A miniature motor's commutator has three of these conductors round an insulating hub 2.6 mm in diameter, parted by ribs 0.24 mm wide, which makes 3,000,000 a year. Along the axis from the plane where the coil wires join, a clamping ring of 2.95 mm bore sits at 0.43 to 0.83 mm and the brushes run at 1.04 to 2.09 mm, on a finished diameter of 3.0 mm. Each conductor takes two ends of 0.1 mm wire, wrapped and soldered about 3 mm from the axis, carries up to 0.77 A and turns at 22,000 rpm.

The hub and running diameters leave 0.2 mm of thickness, which suits copper strip, clad with a silver alloy where the brushes slide, then blanked and pressed round. Each segment covers 108.5 degrees, leaving 0.3 mm gaps at the surface for the ribs.

It is 2.3 mm long, so the brushes stay 0.2 mm from its free end. The ring grips it by 0.05 mm on diameter. At full speed an 11 mg segment pulls outward with only 11e-6 x 0.0015 x 2,300² = 0.09 N.

A tang 0.5 mm wide turns outward to a radius of 3.55 mm. Its last 0.35 mm widens to 1.0 mm, so the wrapped wire can't slip off before soldering. The full width starts 0.43 mm from the tang's face; only the narrow tang passes through the bend, which keeps the bend easy to form.

CAD program (CadQuery, mm):

```python
"""Commutator segment. A third of the commutator, about +X; the tang lies on z = 0."""

from math import cos, pi, radians, sin, tan
import cadquery as cq

PLAY = 0.03  # the full width starts this far beyond twice the thickness
DRAFT = 1  # degrees
POLES = 3
HUB_D = 2.6
SEGMENT_T, SEGMENT_L, SEGMENT_GAP = 0.2, 2.3, 0.3
TANG_W = 0.5
TANG_R = 3.55
HOOK_W = 1.0
HOOK_L = 0.35
COMMUTATOR_D = HUB_D + 2 * SEGMENT_T


def polar(radius, angle):
    return radius * cos(angle), radius * sin(angle)


def segment_sector():
    """The share of the commutator's circle that the segment about +X takes."""
    half = pi / POLES - SEGMENT_GAP / COMMUTATOR_D
    return [(0, 0), polar(2 * COMMUTATOR_D, -half), polar(2 * COMMUTATOR_D, half)]


def segment_section(length, reach):
    """A segment in the plane XZ: along the hub, and out along the tang."""
    inner, outer = HUB_D / 2, HUB_D / 2 + SEGMENT_T
    draft = radians(DRAFT)
    dx, dz = SEGMENT_T / 2 * sin(draft), SEGMENT_T / 2 * cos(draft)

    def lift(radius):
        return SEGMENT_T / 2 + (TANG_R - radius) * tan(draft)

    below = (inner, lift(inner) - SEGMENT_T / 2 / cos(draft))
    above = (outer, lift(outer) + SEGMENT_T / 2 / cos(draft))
    points = [
        (inner, length),
        below,
        (reach - dx, lift(reach) - dz),
        (reach + dx, lift(reach) + dz),
        above,
        (outer, length),
        (inner, length),
    ]
    return (
        cq.Sketch()
        .polygon(points)
        .vertices(cq.selectors.NearestToPointSelector((*below, 0)))
        .fillet(2 * SEGMENT_T)
        .reset()
        .vertices(cq.selectors.NearestToPointSelector((*above, 0)))
        .fillet(SEGMENT_T)
        .reset()
    )


tang = (
    cq.Workplane("XY")
    .box(TANG_R, TANG_W, 2 * SEGMENT_T + PLAY, centered=(False, True, False))
    .translate((HUB_D / 4, 0, 0))
)
hook = (
    cq.Workplane("XY")
    .box(2 * HOOK_L, HOOK_W, 2 * SEGMENT_T, centered=(False, True, False))
    .translate((TANG_R - HOOK_L, 0, 0))
)
outline = (
    cq.Workplane("XY")
    .workplane(offset=2 * SEGMENT_T + PLAY)
    .polyline(segment_sector())
    .close()
    .extrude(SEGMENT_L)
    .union(tang)
    .union(hook)
)

segment = (
    cq.Workplane("XZ")
    .placeSketch(segment_section(SEGMENT_L, TANG_R))
    .revolve(360, (0, 0, 0), (0, 1, 0))
    .intersect(outline)
)

result = segment
```
